Each removable leg of a floor-standing fruit press needs a fixed stub under the pan. The leg is a 22 mm tube with a 19 mm bore, 292 mm long, leaning outward at 11 degrees from square to the pan's floor. It must slide on by hand and be held by one M6 x 16 screw, put in through a 6.5 mm hole on the leg's inner side, 20 mm from its upper end. The stub hangs from the underside of a flat steel pad, which tips with the pan, about 1.2 degrees toward the outlet. Hands turning the press push each foot sideways with about 65 N, and each leg carries some 200 N of weight. Wet floors and washing are normal. 3,000 are wanted a year.

A solid turned stub is the simplest way to fill the tube and hold a thread, so I make it from 22 mm S235 bar, which welds well.

The top is cut at 11 degrees to lie flat against the pad, and this sets the leg's lean. The body runs 24 mm along the axis to a shoulder that the tube butts against, so the shoulder takes the weight and the screw does not. Below it an 18.5 mm spigot, 40 mm long, enters the 19 mm bore with 0.25 mm a side. A 1 mm chamfer starts the tube.

The M6 hole crosses the spigot 20 mm below the shoulder. Its screw pulls the tube tight against the spigot and takes out the play. The sideways push makes 65 N × 272 mm = 18 N m there, about 30 MPa. The hole is tapped before welding and masked when the stub is coated.

The model, in OpenSCAD:

```openscad
// Leg mount. Z runs up along the leaning stub, from the point where its axis meets the pad, and +X is the outer side.

$fn = 96;

LEG_D = 22;
LEG_WALL = 1.5;
SPLAY = 11;
MOUNT_L = 24;
SPIGOT_L = 40;  // the leg slides over the mount's spigot, up to its shoulder
SPIGOT_D = LEG_D - 2 * LEG_WALL - 0.5;
LEG_SCREW_AT = SPIGOT_L / 2;  // a screw on the inner side draws the leg tight on the spigot
M6 = 6;
CHAMFER = 1;
length = MOUNT_L;
eps = 0.01;

module above() {
    rotate([0, SPLAY, 0])
        translate([-2 * LEG_D, -2 * LEG_D, 0])
            cube([4 * LEG_D, 4 * LEG_D, 2 * length]);
}

module screw_hole() {
    translate([0, 0, -length - LEG_SCREW_AT])
        rotate([0, 90, 0])
            cylinder(h = 2 * LEG_D, d = M6, center = true);
}

module spigot() {
    translate([0, 0, -length])
        rotate_extrude()
            polygon([
                [0, -SPIGOT_L],
                [SPIGOT_D / 2 - CHAMFER, -SPIGOT_L],
                [SPIGOT_D / 2, -SPIGOT_L + CHAMFER],
                [SPIGOT_D / 2, eps],
                [0, eps]
            ]);
}

difference() {
    union() {
        difference() {
            cylinder(h = 2 * length, d = LEG_D, center = true);
            above();
        }
        spigot();
    }
    screw_hole();
}
```
